How far a water valve is open must be readable from above, in the rain, by means of this indicator. It sits on a 27.9 mm steel hub that turns through 90° and stands 1.5 mm above a fixed cover; the hub has a 14 mm plugged hole in its middle and two M3 tapped holes 20 mm apart, and the valve's disc lies 45° clockwise from the line through them, seen from above. Marks on the cover begin 30 mm from the axis, and screw heads 3.7 mm high stand from 40 mm outwards. It carries no load beyond a knock, and 3,000 are needed a year.

Nothing loads it, so polypropylene will do, in a UV-stabilised grade, since sunlight makes the plain one brittle: it does not rust, and red plastic shows up against a dark cover without paint. At 3,000 a year a simple injection mould parted at the underside is enough, with one thickness of 2.5 mm throughout, but for a raised word, and 3° of draft on the edge.

A 34 mm round covers the whole hub and its plugged hole, so it also sheds rain from the plug. From it a tapered tip runs out to about 29 mm, just short of the marks and well inside the screw heads. The tip is set at 45° to the line of the two screws, so it lies in the plane of the disc: the fitter sees directly how the disc stands.

Two 3.4 mm holes take the M3 screws. Two screws rather than one keep it from turning on the hub and giving a false reading. But they don't keep it from being screwed on upside down: the holes still meet, and the tip then stands square to the disc and shows a shut valve as open. So the upper face bears the word TOP between the screws, in letters 4 mm high and raised 0.5 mm. The word is 11 mm long, which leaves 1.7 mm to each of the 5.6 mm screw heads. It warns the fitter but can't stop him, so whoever fits the pointer must also see its tip run along the marks from the first to the last as the valve opens.

The model, in CadQuery:

```python
"""Pointer. It caps the hub, and lies in the plane of the disc."""

import math

import cadquery as cq

TRAVEL = 90
POINTER_D = 34
POINTER_TIP = 31
POINTER_T = 2.5
POINTER_SCREWS = 20
POINTER_HOLE = 3.4
WORD_H = 0.5  # the word TOP stands this high on the upper face


def around(circle, count=4, start=45):
    """(x, y) of the holes on a circle of that diameter."""
    angles = [math.radians(start + 360 * k / count) for k in range(count)]
    return [(circle / 2 * math.cos(a), circle / 2 * math.sin(a)) for a in angles]


outline = (
    cq.Sketch()
    .circle(POINTER_D / 2)
    .polygon([
        (0, -POINTER_D / 2 + 2),
        (POINTER_TIP, 0),
        (0, POINTER_D / 2 - 2),
        (0, -POINTER_D / 2 + 2),
    ])
    .clean()
    .vertices(">X")
    .fillet(1.5)
    .reset()
)

# TOP, 4 mm high, between the screw heads: it shows which face goes up
word = (
    cq.Sketch()
    .polygon([(-5.5, 2), (-5.5, 1.2), (-4.4, 1.2), (-4.4, -2), (-3.6, -2),
              (-3.6, 1.2), (-2.5, 1.2), (-2.5, 2), (-5.5, 2)])
    .polygon([(-1.5, -2), (1.5, -2), (1.5, 2), (-1.5, 2), (-1.5, -2)])
    .polygon([(-0.7, -1.2), (0.7, -1.2), (0.7, 1.2), (-0.7, 1.2), (-0.7, -1.2)], mode="s")
    .polygon([(2.5, -2), (3.3, -2), (3.3, -0.4), (5.5, -0.4), (5.5, 2), (2.5, 2), (2.5, -2)])
    .polygon([(3.3, 0.4), (4.7, 0.4), (4.7, 1.2), (3.3, 1.2), (3.3, 0.4)], mode="s")
)

pointer = (
    cq.Workplane("XY")
    .placeSketch(outline)
    .extrude(POINTER_T, taper=3)
    .rotate((0, 0, 0), (0, 0, 1), -TRAVEL / 2)
    .faces(">Z")
    .workplane(origin=(0, 0, 0))
    .pushPoints(around(POINTER_SCREWS, 2, 0))
    .hole(POINTER_HOLE)
    .faces(">Z")
    .workplane(origin=(0, 0, 0))
    .placeSketch(word)
    .extrude(WORD_H)
)

result = pointer
```
